The fan of a robot vacuum blows straight at the vents in the outer wall, and you can hear it. I'd like something on the inside of that wall that takes the edge off the noise without choking the fan.

Datum: the middle of the fan's outlet, which is 21 mm wide and 20 mm high outside, with an opening of 18 × 15.5 mm; x outward, y forward, z up. The wall is curved with an inside radius of 172 mm and passes 21 mm in front of the outlet, turned by 21° from square. It has seven level slots, 2.4 mm high and 6 mm apart, the lowest at z −8.4, all from y −62 to y 5. A rib along the wall's foot ends at z −11, and the roof is at z 34. Behind the outlet the fan's round housing rises to z 10 and closes in on the wall: the gap is 15 mm at y −12, still over 4 mm at y −32, and 2 mm at y −45. The air is filtered and slightly warm. One per robot, 200,000 a year.

Noise leaves most easily in a straight line from the outlet through the slots, so that line is what to block. A block of open foam on the wall opposite the outlet takes the jet and soaks up part of the sound. The air turns rearward and up, past and over the fan's housing, and leaves through the rest of the slots.

The block is 26 mm wide and 36 mm high, a little more than the outlet across and well above it, and fits between the rib and the roof. It covers only the front ends of the slots. At least 50 mm of each stays open, but the lower four lie beside the fan's housing, and I count only their first 20 mm, where the gap is over 4 mm: 3 × 50 × 2.4 + 4 × 20 × 2.4 = 552 mm², twice the outlet's 280 mm².

At 5 mm thick it leaves 16 mm in front of the outlet's middle. It is die-cut flat from sheet and stuck on; over 26 mm the wall curves by only 0.5 mm, which foam follows.

CAD program (build123d, mm):

```python
"""Silencer, flat as cut: centred on the origin, its glued face on z = 0; x runs along the wall, y is its height.

On the wall, its middle sits 8.6 above the middle of the fan's outlet.
"""

from build123d import *

DRAFT = 0.6  # degrees, for moulded parts; this one is die-cut, with straight sides
SILENCER = (26, 36, 5)


def rect(x0, x1, y0, y1, radius=0):
    with BuildSketch() as outline:
        with Locations(((x0 + x1) / 2, (y0 + y1) / 2)):
            Rectangle(abs(x1 - x0), abs(y1 - y0))
        if radius:
            fillet(outline.vertices(), radius)
    return outline.sketch


def rects(wide, long, *spots, radius=0):
    """Rectangles about (x, y) or (x, y, angle)."""
    with BuildSketch() as outline:
        with Locations(*[Location(spot[:2], spot[2] if len(spot) > 2 else 0) for spot in spots or [(0, 0)]]):
            add(rect(-wide / 2, wide / 2, -long / 2, long / 2, radius))
    return outline.sketch


def prism(outline, start, end, lean=DRAFT, plane=Plane.XY):
    """The outline at start, drawn to end; its sides lean in on the way (out, if lean is negative)."""
    base, solids = plane.offset(start), []
    for face in outline.faces():
        with BuildPart() as body:
            extrude(base * face, amount=end - start, dir=plane.z_dir)
            if lean:
                sides = [f for f in body.faces() if abs(f.normal_at().dot(plane.z_dir)) < 0.01]
                draft(sides, base if end > start else base.reverse(), lean)
        solids += body.solids()
    return Part(solids)


def pad(outline, start, end, lean=DRAFT, plane=Plane.XY):
    add(prism(outline, start, end, lean, plane))


with BuildPart() as foam:
    pad(rects(*SILENCER[:2], radius=2), 0, SILENCER[2], 0)

result = foam.part
```
